One side of a sliding plate carrier is guided by this rail, just above the wet deck of a microplate washer. It is fixed at two M4 threads in the deck, 328 mm apart, on spacer sleeves 8 mm across and 5 mm high, with its axis 8.5 mm above the deck; two saddles with 8 mm seats, open below and 172 mm apart over their outer faces, ride on it, and so does a drive block with a closed 8 mm bore that is threaded on from one end. The carrier puts 3 N on the rail, must stop positively after 149 mm of travel, and may sink by no more than 0.1 mm on the way; salt buffer drips on the rail, and 1,500 are needed a year.

The seats and the bore call for 8 mm, and sag confirms it. At 7.95 mm, 3 N in the middle of the 328 mm span gives 3 x 328³ / (48 x 193,000 x 196) = 0.06 mm. A 5.95 mm bar would give 0.19 mm. The 0.05 mm taken off 8 mm is the running clearance.

Stainless 316 resists the buffer. The piece is sawn from bright bar to 341 mm and ground, so one diameter runs from end to end and the closed drive block can pass over it.

At each end, two milled flats 7 mm apart give the spacer and the screw head a flat seat. They are 8.2 mm long, just enough for the 8 mm spacer, and a 4.5 mm hole goes through them.

The screws double as stops. With 7 mm heads, 328 - 7 = 321 mm is free between them; the saddles take 172 mm, which leaves the 149 mm of travel. A slight taper at each end leads the block on.

CAD program (build123d, mm):

```python
"""Rail, along y about its middle; z = 0 is its axis, 8.5 above the deck."""

from build123d import *

UP = (0, 0, 1)
HIGH = (Align.CENTER, Align.CENTER, Align.MAX)
CUT = Mode.SUBTRACT
CLEAR = {3: 3.4, 4: 4.5}  # clearance holes
FIT = 0.05  # off every shaft that slides
TRAVEL = (-1, 148)  # the carrier's two ends of travel, 149 apart
RAIL_D = 8
RAIL_FLATS = 7
RAIL_END = 6.5
SADDLE = (14, 16)
SADDLE_Y = (26, 182)
RAIL_SCREWS = (SADDLE_Y[0] - SADDLE[1] / 2 + TRAVEL[0] - 3.5, SADDLE_Y[1] + SADDLE[1] / 2 + TRAVEL[1] + 3.5)  # their heads are the stops
RAIL_L = RAIL_SCREWS[1] - RAIL_SCREWS[0] + 2 * RAIL_END
RAIL_R = (RAIL_D - FIT) / 2
RAIL_FORM = [(RAIL_R - 0.4, -RAIL_L / 2), (RAIL_R, 1 - RAIL_L / 2), (RAIL_R, RAIL_L / 2 - 1), (RAIL_R - 0.4, RAIL_L / 2)]
RAIL_SEATS, RAIL_SEAT = (RAIL_END - RAIL_L / 2, RAIL_L / 2 - RAIL_END), 8.2


def at(point, out=UP, x_dir=None):
    """The place at a point whose z looks along out."""
    return Plane(point, x_dir=x_dir, z_dir=out).location


def holes(points, out, d, depth):
    """Holes into the face that looks along out."""
    with Locations(*[at(p, out) for p in points]):
        Cylinder(d / 2, depth, align=HIGH, mode=CUT)


def turned(*outline):
    """A round piece from its half section: radius, height."""
    with BuildPart() as piece:
        with BuildSketch(Plane.XZ):
            Polygon(*outline, align=None)
        revolve(axis=Axis.Z)
    return piece.part


with BuildPart() as rail:
    add(turned((0, -RAIL_L / 2), *RAIL_FORM, (0, RAIL_L / 2)), rotation=(90, 0, 0))
    with Locations(*[(0, y, z * (RAIL_FLATS / 2 + 1)) for y in RAIL_SEATS for z in (-1, 1)]):
        Box(RAIL_D, RAIL_SEAT, 2, mode=CUT)  # seats of spacer and screw
    holes([(0, y, RAIL_D / 2) for y in RAIL_SEATS], UP, CLEAR[4], RAIL_D)

result = rail.part
```
